- Keeps eight motor coils off the front half of an earthed steel stack, and serves as the form they are wound on.
- Datum: the stack's front face, on the shaft's axis. The stack is 35 mm long; a second insulator enters from the rear.
- Poles: eight at 45°, 6 mm wide. Slots run from 17 mm off the axis to the yoke at 24.1 mm, or 24.5 midway between poles; inside corners have 0.3 mm radius.
- Wire: 0.68 mm over its enamel, in five layers 0.71 mm apart, pulled tight round each pole.
- An earthed casting leaves room 6.4 mm ahead of the face, between radii 16.3 and 24.9 mm; the room's corners are rounded by 1 mm.
- 141 V supply, 1,500 V test; windings near 100 °C.
- It must not feed a fire.
- Its tool opens along the axis, without slides. Make 5,000 a year.

The part is a thin crown with deep fingers. It has to carry wire under tension and stay stiff at 100 °C. I mould it in PBT with 30 percent glass, in a flame-retardant V0 grade.

Liners reach 17.3 mm into the slots, just short of the stack's middle, so the two insulators can't collide. They are 0.85 mm thick round the poles and 0.9 along the yoke, with 0.05 mm of play to the iron at the face. All walls have half a degree of draft, so the tool opens along the axis and the fingers enter easily.

Over each pole's end runs a bridge, 0.85 mm thick, with 0.75 mm rounded edges for the wire to turn on. Five layers end about 4.4 mm above the stack. The cheek toward the bore and the outer wall are therefore 4.5 mm high and keep the turns from sliding off. That stays within the 6.4 mm of room, and leaves 2 mm of air from the wire to the earthed casting, enough for the 1,500 V test.

The part in CadQuery (millimetres):

```python
"""Front insulator."""

import math
import cadquery as cq

POLES = 8
POLE_STEP = 360 / POLES
POLE_W = 6
SHOE_BACK = 17
SLOT_CORNER_R = 0.3
YOKE_FLAT, YOKE_FACET = 24.1, 24.5
LINER_T, WALL_T, LINER_PLAY, LINER_L, LINER_DRAFT, BRIDGE_R = 0.85, 0.9, 0.05, 17.3, 0.5, 0.75
CHEEK_W = 12.4
CHEEK_H = 4.5
CHEEK_LEDGE = 0.15
LINER_TIP = LINER_PLAY + LINER_L * math.tan(math.radians(LINER_DRAFT))


def tan(degrees):
    return math.tan(math.radians(degrees))


def polar(r, degrees):
    return r * math.cos(math.radians(degrees)), r * math.sin(math.radians(degrees))


def turned(point, degrees):
    c, s = polar(1, degrees)
    return point[0] * c - point[1] * s, point[0] * s + point[1] * c


def drafted(lower, z0, upper, z1):
    """The solid between the lower outline at z0 and the upper one at z1."""
    return (
        cq.Workplane("XY", origin=(0, 0, z0))
        .polyline(lower).close()
        .workplane(offset=z1 - z0)
        .polyline(upper).close()
        .loft(ruled=True)
    )


def yoke_corner(inset=0):
    """Where a pole's flat on the yoke meets the facet of the slot beside it, along and across the pole."""
    c, s = polar(1, POLE_STEP / 2)
    return YOKE_FLAT - inset, (YOKE_FACET - inset - (YOKE_FLAT - inset) * c) / s


def yoke_outline(inset):
    u, v = yoke_corner(inset)
    return [turned((u, side * v), pole * POLE_STEP) for pole in range(POLES) for side in (-1, 1)]


wall_h = CHEEK_H

lean = tan(LINER_DRAFT)
shoe, yoke, side, ease = SHOE_BACK + LINER_PLAY, YOKE_FLAT - LINER_PLAY, POLE_W / 2 + LINER_PLAY, SLOT_CORNER_R


def iron_outline(grow):
    """The pole's iron with its flanks and 45 degree corners moved out by grow."""
    miter = grow * tan(22.5)
    half = [
        (shoe - 1, side + ease + grow),
        (shoe + miter, side + ease + grow),
        (shoe + ease + miter, side + grow),
        (yoke - ease - miter, side + grow),
        (yoke - miter, side + ease + grow),
        (yoke + 1, side + ease + grow),
    ]
    return [(u, -v) for u, v in half] + half[::-1]


iron = drafted(iron_outline(LINER_L * lean), -LINER_L, iron_outline(0), 0)

cheek = (
    cq.Workplane("XZ")
    .polyline([
        (shoe, 0),
        (shoe + LINER_L * lean, -LINER_L),
        (shoe + LINER_T + LINER_L * lean, -LINER_L),
        (shoe + LINER_T - CHEEK_H * lean, CHEEK_H),
        (shoe - CHEEK_LEDGE + CHEEK_H * lean, CHEEK_H),
        (shoe - CHEEK_LEDGE, 0),
    ])
    .close()
    .extrude(CHEEK_W / 2, both=True)
    .intersect(
        cq.Workplane("XY", origin=(shoe, 0, -LINER_L))
        .rect(4, CHEEK_W)
        .extrude(LINER_L + CHEEK_H, taper=LINER_DRAFT)
    )
)

foot, head = side + LINER_T + LINER_L * lean, side + LINER_T - LINER_T * lean
bridge = (
    cq.Workplane("YZ", origin=(shoe + LINER_T / 2, 0, 0))
    .polyline([(-foot, -LINER_L), (foot, -LINER_L), (head, LINER_T), (-head, LINER_T)])
    .close()
    .extrude(yoke - shoe - LINER_T)
    .edges("|X").edges(">Z")
    .fillet(BRIDGE_R)
)
pole = cheek.union(bridge)

wall_top = LINER_PLAY + wall_h * lean
bore_foot = LINER_TIP + WALL_T
bore_top = bore_foot - (LINER_L + wall_h) * lean
result = (
    drafted(yoke_outline(LINER_TIP), -LINER_L, yoke_outline(LINER_PLAY), 0)
    .union(drafted(yoke_outline(LINER_PLAY), 0, yoke_outline(wall_top), wall_h))
    .cut(drafted(yoke_outline(bore_foot), -LINER_L, yoke_outline(bore_top), wall_h))
)
for i in range(POLES):
    result = result.union(pole.rotate((0, 0, 0), (0, 0, 1), i * POLE_STEP))
for i in range(POLES):
    result = result.cut(iron.rotate((0, 0, 0), (0, 0, 1), i * POLE_STEP))
```
